Wanted, 500 a year: the see-through tank of a bench vacuum manifold, which holds 68 kPa below atmosphere at 5 to 40 °C and meets water, ethanol, methanol and acetonitrile. On its floor stands a rack 141 mm high with plates of 248 x 68 mm, the highest 84 mm up, which the sides must keep within 2.5 mm of centre; the rack has a 4 mm chamfer round its underside, and its two lower plates are cut back 9.5 mm at the front, from 74 mm right of centre to the end, to pass the valve, which stands 8 mm into the tank; the lid seals on the rim with foam, fits round it with a recess of 285 x 105 mm and dips 3.5 mm inside, and the foot stands in a pocket of 282 x 102 mm, 5 mm deep. A drain valve passes through the front in a 12.4 mm sleeve, 110 mm right of centre, with a 19 mm washer flat against the inside and a 33 mm seal flat against the outside; liquid below the washer stays behind, 200 ml at most.

Acetonitrile attacks acrylic and the tubes must be seen, so the tank is borosilicate glass: pressed, annealed, its rim ground flat and the valve hole core-drilled. The rim measures 282 x 102 mm outside, leaving 1.5 mm a side in the lid for the spread of pressed glass.

The walls are 14 mm. A strip of long wall, built in at its ends, would see 0.068 x 254² / (2 x 14²) = 11 MPa; the floor takes a share, and I estimate 5.6 MPa against 7 allowed. A 10 mm wall would carry twice as much.

Both wall faces lean 0.5°, so the tools release and the wall stays even. The rack has 1.7 mm a side at the floor and 2.4 mm at its top plate. An inside height of 150 mm leaves 5.5 mm between rack and lid.

The 12.7 mm hole sits 29 mm above the foot. Over the 12 mm floor, that puts the washer's lower edge at 7.5 mm, so 251 x 71 x 7.5 mm = 134 ml stays.

CAD program (CadQuery, mm):

```python
"""Chamber."""

from math import radians, tan
import cadquery as cq

EDGE = 1  # chamfer of the glass rim, inside and out
CHAMBER_L, CHAMBER_W, CHAMBER_H, CHAMBER_R, HEEL_R = 282, 102, 162, 14, 6
WALL, FLOOR_T, ROOM_R, FLOOR_R = 14, 12, 7, 5  # the long walls carry 5.6 MPa at the rated vacuum
GLASS_DRAFT = 0.5
VALVE_X, VALVE_UP, GLASS_HOLE = 110, 29, 12.7
LEAN = tan(radians(GLASS_DRAFT))
IN_WALL = cq.Plane(
    cq.Location(
        (VALVE_X, (CHAMBER_H - VALVE_UP) * LEAN - CHAMBER_W / 2, VALVE_UP),
        (90 + GLASS_DRAFT, 0, 0),
    )
)


def rim_outline():
    """The chamber's outside at the rim."""
    return cq.Sketch().rect(CHAMBER_L, CHAMBER_W).vertices().fillet(CHAMBER_R)


def room_outline():
    """The chamber's inside at the rim."""
    return cq.Sketch().rect(CHAMBER_L - 2 * WALL, CHAMBER_W - 2 * WALL).vertices().fillet(ROOM_R)


def glass_block(outline, depth, round_r):
    """The chamber's outside or its room: drafted from the rim down, with a rounded bottom edge."""
    # drawn rim down, then turned over
    return (
        cq.Workplane("XY")
        .placeSketch(outline)
        .extrude(depth, taper=GLASS_DRAFT)
        .faces(">Z")
        .edges()
        .fillet(round_r)
        .rotate((0, 0, 0), (1, 0, 0), 180)
        .translate((0, 0, CHAMBER_H))
    )


valve_hole = (
    cq.Workplane(IN_WALL)
    .workplane(offset=1)
    .circle(GLASS_HOLE / 2)
    .extrude(-(WALL + 2))
)

chamber = (
    glass_block(rim_outline(), CHAMBER_H, HEEL_R)
    .cut(glass_block(room_outline(), CHAMBER_H - FLOOR_T, FLOOR_R))
    .faces(">Z")
    .edges()
    .chamfer(EDGE)
    .cut(valve_hole)
)

result = chamber
```
